An air cylinder body built for 50 mm of travel is cut to 30 mm by this piece, which stands on a fixed collar and holds a rubber stop ring in the piston's way. The datum is the end of the collar's hub, 68 mm across and 9.5 mm tall with a 0.5 mm chamfer at its end and a 2 mm root fillet; the ring's striking face must be 20 mm above it, and the ring is 6 mm thick and 70 mm outside, with a 48 mm hole 1.5 mm high that widens to 50. A 25 mm rod slides through the middle, air must pass along the 80 mm bore outside, stops reach 15.4 kN, and both joints must hold without screws in all 3,000 units a year.

The ring takes 6 of the 20 mm, so its seat is 14 mm above the hub. A skirt reaches 7 mm down over the hub with 0.1 mm of press. That grips without screws and stops 2.5 mm above the collar's rim, clear of the root fillet.

The outside is 74 mm, which leaves 3 mm all round for air in the 80 mm bore. The inside is 40 mm, well clear of the rod. The stop load goes straight down onto the hub's end: 15,400 N over about 2,270 mm² is 6.8 MPa, so the piece is far from its limit.

On top, a 48 mm neck with a 49.6 mm bead holds the stop ring by its narrow foot.

Thick-walled 6061-T6 tube saves boring out the middle, and the piece is turned from it.

The model, in build123d:

```python
"""Stroke spacer. z = 0 is the shoulder that bears on the collar's hub."""

from build123d import *

CHAMFER = 0.5  # inner and outer edges of the skirt's open end
HUB_D = 68
SPACER_L = 20  # with its bumper; shortens the travel of the 50 mm body
SPACER_D, SPACER_ID, SPACER_GRIP, SPACER_PRESS = 74, 40, 7, 0.1  # pressed over the collar's hub
BUMPER_T = 6
BUMPER_FOOT = 1.5
NECK_D, BEAD_D, BEAD_TOP = 48, 49.6, 2.5  # a bumper snaps over this bead, and stands 3.5 above it
BARB = (BEAD_D - NECK_D) / 2


def half_section(*points):
    """A closed outline of (radius, z) points, to revolve about Z."""
    with BuildSketch(Plane.XZ) as section:
        with BuildLine():
            Polyline(*points, close=True)
        make_face()
    return section.sketch


def circles(part, d, z=None):
    """The round edges of one diameter about Z, at one height if given."""
    found = part.edges().filter_by(GeomType.CIRCLE).filter_by(lambda e: abs(e.radius - d / 2) < 1e-4)
    return found if z is None else found.filter_by(lambda e: abs(e.arc_center.Z - z) < 1e-4)


def bumper_bead(z, way):
    """The spigot that keeps a bumper, standing on the face at z."""
    return [(NECK_D / 2, z), (NECK_D / 2, z + way * BUMPER_FOOT), (BEAD_D / 2, z + way * BUMPER_FOOT), (BEAD_D / 2, z + way * (BEAD_TOP - BARB)), (NECK_D / 2, z + way * BEAD_TOP)]


seat, grip = SPACER_L - BUMPER_T, HUB_D - SPACER_PRESS
with BuildPart() as spacer:
    revolve(half_section(
        (SPACER_ID / 2, 0), (grip / 2, 0), (grip / 2, -SPACER_GRIP), (SPACER_D / 2, -SPACER_GRIP), (SPACER_D / 2, seat), *bumper_bead(seat, 1), (SPACER_ID / 2, seat + BEAD_TOP)), Axis.Z)
    chamfer(circles(spacer, grip, -SPACER_GRIP) + circles(spacer, SPACER_D, -SPACER_GRIP), CHAMFER)

result = spacer.part
```
